We need 6,000 front ends a year for an 80 mm servo motor, each bolting it to a machine and carrying the front bearing with 487 N radially, in dusty indoor air. Measured rearward from the mounting face and seen from behind, it reaches 3 mm into a deeper 70 H7 recess and takes four M6 bolts on a 90 mm circle at 45°, all within an 80 mm square; it holds a 20 x 32 x 5 seal from -2.5 mm and a 20 x 42 x 12 bearing from 6.5 mm, which slides against a 41.6 mm wave washer 2 mm high before it, while a customer's hub turns at -3.5 mm. Behind, at 8 mm, stands a tube with a 75 mm bore, M4 threads at (-21.5, 35.5) and every quarter turn, a 2 mm dowel at (21.5, 35.5), and corners hollowed for the M6 heads.

The bearing, the seal and both centring diameters must share one axis, so one piece carries them all. At this volume I die-cast it in A380 and turn the fits.

- **Front:** the spigot is turned to 69.985 mm, the middle of h7. It ends 0.5 mm short of the customer's hub, and the seal boss 1 mm short.
- **Bores:** a lip 2 mm thick separates the 32 mm seal bore from the 42 mm bearing bore, and the wave washer rests on the floor of the bearing bore.
- **Rear:** a spigot of 74.97 mm reaches 3 mm into the tube.
- **Body:** a recess in front and pockets behind leave a web of about 3 mm, with eight ribs from the bearing hub to the rim. Solid metal there would be about 8 mm thick and prone to pores.
- **Screws:** the M4 heads sink into notches 5 mm deep, 1 mm below the mounting face, with 3 mm of metal under them. The notches open forward, so the die forms them without slides.

The model, in build123d:

```python
"""Flange."""

import math
from build123d import *

FRAME = 80
LOBE = 25  # half the width of a flat side
SCALLOP_R = 10  # the hollow corners, which take the heads of the M6 mounting bolts
EDGE_R = 1.5
TUBE_AT = 8
STOCK = 0.5  # on cast faces that are machined
CORE_DRAFT = 2
CAST_R, FLOOR_R = 1.2, 0.6  # inside corners at the floor of the front recess, and at the floor between hub and rim behind
LEAD_IN = 0.5
FIT = 0.03  # play of a spigot, off the male part
M4_CLEAR = 4.5
DRILL_POINT = 140
DOWEL_D = 2
DOWEL_HOLE = 4.5
DOWEL_PLAY = 0.03  # in the part that is put on
FLANGE_T, FLANGE_R, FLANGE_DRAFT = 6, 7.5, 1
SPIGOT_D, SPIGOT_H, SPIGOT_BORE = 70, 3, 63.5
SPIGOT_BAND = 0.03  # of h7; the spigot is turned to its middle
MOUNT_PCD, MOUNT_D, MOUNT_CHAMFER = 90, 6.5, 0.4
RECESS_AT = 0.8
BOSS_D = 43
FLANGE_SCREW = (-21.5, 35.5)  # and every quarter turn from there
NOTCH_W, NOTCH_DEPTH = 9.4, 5
FLANGE_WEB_AT, FLANGE_RIB_AT = 4, 9
FLANGE_RIBS, FLANGE_RIB_T = 8, 2.2
FLANGE_LIP_D = 28  # between seal and bearing
FLANGE_DOWEL = (21.5, 35.5)
PILOT_H, PILOT_WALL = 3, 2.2  # the flange's spigot inside the tube
HUB_WALL = 3  # round a bearing
TUBE_FRONT_BORE = 75
FRONT_BEARING = (20, 42, 12, 27)  # 6004
FRONT_BEARING_AT = 6.5
WAVE_H = 2
SEAL_OD, SEAL_W, SEAL_AT = 32, 5, -2.5


def polar(radius, angle):
    return radius * math.cos(math.radians(angle)), radius * math.sin(math.radians(angle))


def turned(point, angle):
    """A corner (x, y) or (x, y, radius), turned about the shaft."""
    c, s = polar(1, angle)
    return (point[0] * c - point[1] * s, point[0] * s + point[1] * c, *point[2:])


def around(points, count):
    return [turned(p, 360 * k / count) for k in range(count) for p in points]


def at(z):
    return Plane.XY.offset(z)


def outline(points, plane=Plane.XY):
    """A face through corners (u, v), each rounded if it has a radius as its third number."""
    with BuildSketch(plane) as sketch:
        Polygon(*[p[:2] for p in points], align=None)
        for radius in {p[2] for p in points if len(p) > 2}:
            spots = [Vector(p[:2]) for p in points if p[2:] == (radius,)]
            fillet([v for v in sketch.vertices() if any((Vector(v) - s).length < 1e-4 for s in spots)], radius)
    return sketch.sketch


def half_section(points):
    """The (radius, z) face of a round piece."""
    return outline(points, Plane.XZ)


def drafted(section, height, angle, end_r=0):
    """A section drawn out along Z, its far end rounded; with a positive angle it narrows on the way."""
    solids = []
    for face in section.faces():
        start, prism = Plane(face.center(), z_dir=(0, 0, height)), Solid.extrude(face, (0, 0, height))
        prism = prism.draft(prism.faces().filter_by(Plane.XY, reverse=True), start, angle)
        solids.append(prism.fillet(end_r, prism.faces().sort_by(Axis(start.origin, start.z_dir))[-1].edges()) if end_r else prism)
    return Compound(solids)


def kinks(sketch):
    """The vertices of a sketch at which its outline has a corner."""
    ends = [(edge @ t, edge % t) for edge in sketch.edges() for t in (0, 1)]
    ways = lambda v: [way for place, way in ends if (place - Vector(v)).length < 1e-4]
    return [v for v in sketch.vertices() if ways(v)[0].cross(ways(v)[1]).length > 0.02]


def frame_corners(inset=0):
    """The body's section: a square with four scalloped corners."""
    side, lobe = FRAME / 2 - inset, LOBE - inset
    edge = min(max(EDGE_R - inset, CAST_R), side - LOBE - SCALLOP_R - 0.1)
    return around([(side, lobe, edge), (lobe, lobe, SCALLOP_R + inset), (lobe, side, edge)], 4)


def rounded(width, height, radius, z=0):
    with BuildSketch(at(z)) as sketch:
        RectangleRounded(width, height, radius)
    return sketch.sketch


def blind_depth(thread, depth):
    """How deep a tapped hole is drilled at full diameter."""
    return depth + 3 * thread[1]


def drilled(d, depth, thread=None, mouth=0.2):
    """A blind hole from z = 0 down, with its drill point; if it is tapped, depth is the thread's."""
    core, deep = (d - thread[1], blind_depth(thread, depth)) if thread else (d, depth)
    point = core / 2 / math.tan(math.radians(DRILL_POINT / 2))
    below = [(core / 2, -depth), (core / 2, -deep)] if thread else []
    with BuildPart() as hole:
        revolve(half_section([(0, 0), (d / 2 + mouth, 0), (d / 2, -mouth), (d / 2, -depth), *below, (0, -deep - point)]), Axis.Z)
    return hole.part


def facing(z, points, way=1):
    """Places on the face at z that looks rearward (1) or forward (-1)."""
    return [Location((x, y, z), (0 if way > 0 else 180, 0, 0)) for x, y in points]


FLANGE_SCREWS = around([FLANGE_SCREW], 4)
MOUNT_HOLES = around([polar(MOUNT_PCD / 2, 45)], 4)
WAVE_AT = FRONT_BEARING_AT - WAVE_H
FLANGE_HUB_END = COLLAR_AT = FRONT_BEARING_AT + FRONT_BEARING[2]


def flange_casting():
    seal, bore, pilot = SEAL_OD / 2 - STOCK, FRONT_BEARING[1] / 2 - STOCK, TUBE_FRONT_BORE / 2
    hub, lip, ring, end = FRONT_BEARING[1] / 2 + HUB_WALL, FLANGE_LIP_D / 2 - STOCK, pilot - PILOT_WALL, TUBE_AT + PILOT_H
    with BuildPart() as flange:
        add(drafted(rounded(FRAME, FRAME, FLANGE_R, FLANGE_T), -FLANGE_T - STOCK, FLANGE_DRAFT))
        add(drafted(outline(frame_corners(), at(FLANGE_T)), TUBE_AT - FLANGE_T + STOCK, FLANGE_DRAFT))
        Cylinder(pilot - 1, FRAME, mode=Mode.SUBTRACT)
        revolve(half_section([
            (seal, SEAL_AT), (BOSS_D / 2 - 0.2, SEAL_AT, 0.8), (BOSS_D / 2 + 0.2, RECESS_AT, CAST_R),  # seal boss
            (SPIGOT_BORE / 2 - 0.3, RECESS_AT, CAST_R), (SPIGOT_BORE / 2, -SPIGOT_H, 0.5),
            (SPIGOT_D / 2 + STOCK - 0.1, -SPIGOT_H), (SPIGOT_D / 2 + STOCK, -STOCK), (pilot + STOCK, -STOCK),
            (pilot + STOCK, TUBE_AT + STOCK), (pilot + STOCK - 0.1, end), (ring, end), (ring - 0.15, FLANGE_RIB_AT, FLOOR_R),
            (hub + 0.2, FLANGE_RIB_AT, FLOOR_R), (hub - 0.3, FLANGE_HUB_END), (bore + 0.25, FLANGE_HUB_END),  # bearing hub
            (bore - 0.3, WAVE_AT + STOCK, 0.8), (lip + 0.2, WAVE_AT + STOCK), (lip, SEAL_AT + SEAL_W - STOCK),
            (seal - 0.3, SEAL_AT + SEAL_W - STOCK, 0.8)]), Axis.Z)
        with BuildSketch(at(FLANGE_RIB_AT), mode=Mode.PRIVATE) as pockets:  # they leave ribs from hub to rim
            Circle(ring - 0.9)
            Circle(hub + 0.9, mode=Mode.SUBTRACT)
            with PolarLocations((hub + ring) / 2, FLANGE_RIBS):
                Rectangle(ring - hub, FLANGE_RIB_T, mode=Mode.SUBTRACT)
            fillet(kinks(pockets.sketch_local), 2)
        add(drafted(pockets.sketch, FLANGE_WEB_AT - FLANGE_RIB_AT, 2 * CORE_DRAFT, 1), mode=Mode.SUBTRACT)
        with BuildSketch(at(NOTCH_DEPTH), mode=Mode.PRIVATE) as notch:  # for a screw's head, open to the edge
            with Locations((FLANGE_SCREW[0], FLANGE_SCREW[1] + NOTCH_W / 2)):
                SlotCenterToCenter(NOTCH_W, NOTCH_W - 0.4, rotation=90)
        with PolarLocations(0, 4):
            add(drafted(notch.sketch, -NOTCH_DEPTH - 1, -CORE_DRAFT), mode=Mode.SUBTRACT)
    return flange.part


def spigot_profile(d, face, way, height=PILOT_H):
    """A turned spigot and the face behind it, from the spigot's end outward."""
    end = face + way * height
    return [(d / 2 - LEAD_IN, end), (d / 2, end - way * LEAD_IN), (d / 2, face), (FRAME * 0.7, face)]


SPIGOT_TURNED = SPIGOT_D - SPIGOT_BAND / 2
FLANGE_FRONT = spigot_profile(SPIGOT_TURNED, 0, -1, SPIGOT_H)
FLANGE_BACK = spigot_profile(TUBE_FRONT_BORE - FIT, TUBE_AT, 1)
FLANGE_SEAL_BORE = [(SEAL_OD / 2 + 0.3, SEAL_AT), (SEAL_OD / 2, SEAL_AT + 0.8), (SEAL_OD / 2, SEAL_AT + SEAL_W), (FLANGE_LIP_D / 2, SEAL_AT + SEAL_W)]
FLANGE_BEARING_BORE = [(FRONT_BEARING[1] / 2 + LEAD_IN, FLANGE_HUB_END), (FRONT_BEARING[1] / 2, FLANGE_HUB_END - LEAD_IN),
                       (FRONT_BEARING[1] / 2, WAVE_AT), (FLANGE_LIP_D / 2, WAVE_AT)]


def outside(profile):
    """All that a turned spigot profile takes away."""
    return half_section([*profile, (profile[-1][0], profile[0][1])])


def inside(profile):
    """All that a bored profile takes away."""
    return half_section([*profile, (0, profile[-1][1]), (0, profile[0][1])])


with BuildPart() as flange:
    add(flange_casting())
    for cut in (outside(FLANGE_FRONT), outside(FLANGE_BACK), inside(FLANGE_SEAL_BORE + FLANGE_BEARING_BORE[::-1])):
        revolve(cut, Axis.Z, mode=Mode.SUBTRACT)
    with Locations(facing(0, MOUNT_HOLES, -1)):
        CounterSinkHole(MOUNT_D / 2, MOUNT_D / 2 + MOUNT_CHAMFER, TUBE_AT, 90)
    with Locations(facing(NOTCH_DEPTH, FLANGE_SCREWS, -1)):
        Hole(M4_CLEAR / 2, TUBE_AT - NOTCH_DEPTH)
    with Locations(facing(TUBE_AT, [FLANGE_DOWEL])):
        add(drilled(DOWEL_D + DOWEL_PLAY, DOWEL_HOLE), mode=Mode.SUBTRACT)

result = flange.part
```
